All leads of an underwater vehicle's control electronics pass through one end of a cylindrical housing. That end is this part.

1. Outside: sea water at 50 bar. Inside: air.
2. The housing is 178 mm outside with a 144 mm bore, smooth for 21 mm, and has eight M4 threads on a 158 mm circle.
3. Eleven connectors have M12 × 1.5 studs and one M16 × 1.5, all 16 mm long with a face seal. Their hexagons measure 19 mm, the M16's 22 mm.
4. A pressure sensor has an M12 × 1.5 stud, 11 mm long, and an 18 mm sealing washer.
5. A tray with the electronics hangs from the inner face by two M5 screws, 18 mm either side of the middle and 8 mm above it.
6. The supply's earth wire needs an M4 screw inside.

20 a year.

Fifty bar on a disc held at its rim asks for thickness. At 16 mm, 6061-T6 sees 1.24 × 5 × (73/16)² = 129 MPa in the middle. That also gives the connector studs their full thread.

The twelve connectors stand on a 104 mm circle, 30 degrees apart. Their centres are 27 mm apart, so even the 22 mm hexagon clears its neighbours by 3 mm. The sensor takes the middle, with a sunk seat for its washer. A hole there can double the stress at its edge, close to yield, so the lid needs a pressure test.

The spigot reaches 20 mm into the bore and carries two O-rings, one behind the other. Its inside is hollowed to 126 mm, which saves weight and leaves a stiffening rim.

The M5 and M4 threads are blind, so they open no path for water. The lid is turned from a sawn disc, and its holes are made on the mill.

CAD program (CadQuery, mm):

```python
"""Hull lid. z = 0 lies on the housing's end face and z points out to sea; y is up. The middle hole is threaded M12 x 1.5."""

from math import cos, radians, sin
import cadquery as cq

HULL_D = 178
HULL_BORE = 144
HULL_PCD = 158
LID_T = 10
SPIGOT = 20
LID_FLOOR, LID_SEALS = -6, (-6, -14)
LID_SEAT = LID_T - 4.5
PORT_R = 52
PORT_D = 12
HULL_PORTS = [15 + 30 * k for k in range(12)]
HULL_FIBRE_PORT = 195
SHELLS = {"Lid": (PORT_D, 15), "Feed": (20, 32), "Tether": (20, 30), "Fibre": (16, 22)}  # diameters of stud and shell; this lid uses only the fibre connector's stud
TRAY_SCREWS = [(-18, 8), (18, 8)]
PLAY = 0.05  # on diameter, spigots and slip fits
PITCH = {2.5: 0.45, 3: 0.5, 4: 0.7, 5: 0.8, 6: 1, 8: 1.25, 12: 1.75, 16: 2}
CLEAR = {2.5: 2.9, 3: 3.4, 4: 4.5, 5: 5.5, 6: 6.6, 8: 9, 12: 13.5, 16: 16.5}


def polar(r, angle):
    return (r * cos(radians(angle)), r * sin(radians(angle)))


def turned(points):
    """Revolves the corners (diameter, z) about z."""
    return cq.Workplane("XZ").polyline([(d / 2, z) for d, z in points]).close().revolve(360, (0, 0), (0, 1))


def groove(d, z, cord):
    """Corners of an O-ring's groove in a spigot: a fifth of the cord is squeezed."""
    root, half = d - 1.6 * cord, round(0.63 * cord, 1)
    return [(d - PLAY, z - half), (root, z - half), (root, z + half), (d - PLAY, z + half)]


def tapped(body, places, m, depth):
    """Blind threads in the lid's floor; the core hole runs three pitches deeper."""
    core, end = m - PITCH[m], depth + 3 * PITCH[m]
    tool = turned([(0, -1), (m, -1), (m, depth), (core, depth), (core, end), (0, end + 0.3 * core)])
    for x, y in places:
        body = body.cut(tool.translate((x, y, LID_FLOOR)))
    return body


LID = [(PORT_D, LID_FLOOR), (126, LID_FLOOR), (126, -SPIGOT), (HULL_BORE - 2, -SPIGOT), (HULL_BORE - PLAY, 2 - SPIGOT), *groove(HULL_BORE, LID_SEALS[1], 3.5), *groove(HULL_BORE, LID_SEALS[0], 3.5),
       (HULL_BORE - PLAY, 0), (HULL_D, 0), (HULL_D, LID_T - 1.5), (HULL_D - 3, LID_T), (20, LID_T), (20, LID_SEAT), (PORT_D, LID_SEAT)]
HULL_EARTHS = [polar(86 / 2, 0)]

cap = (
    turned(LID)
    .faces(">Z").workplane(origin=(0, 0, LID_T))
    .polarArray(HULL_PCD / 2, 0, 360, 8)
    .cboreHole(CLEAR[4], 7.5, LID_T - LID_SEAT)
    .faces(">Z").workplane(origin=(0, 0, LID_T))
    .pushPoints([polar(PORT_R, angle) for angle in HULL_PORTS if angle != HULL_FIBRE_PORT])
    .hole(PORT_D)
    .faces(">Z").workplane(origin=(0, 0, LID_T))
    .pushPoints([polar(PORT_R, HULL_FIBRE_PORT)])
    .hole(SHELLS["Fibre"][0])
)
cap = tapped(cap, HULL_EARTHS, 4, 9)
cap = tapped(cap, TRAY_SCREWS, 5, 8)

result = cap
```
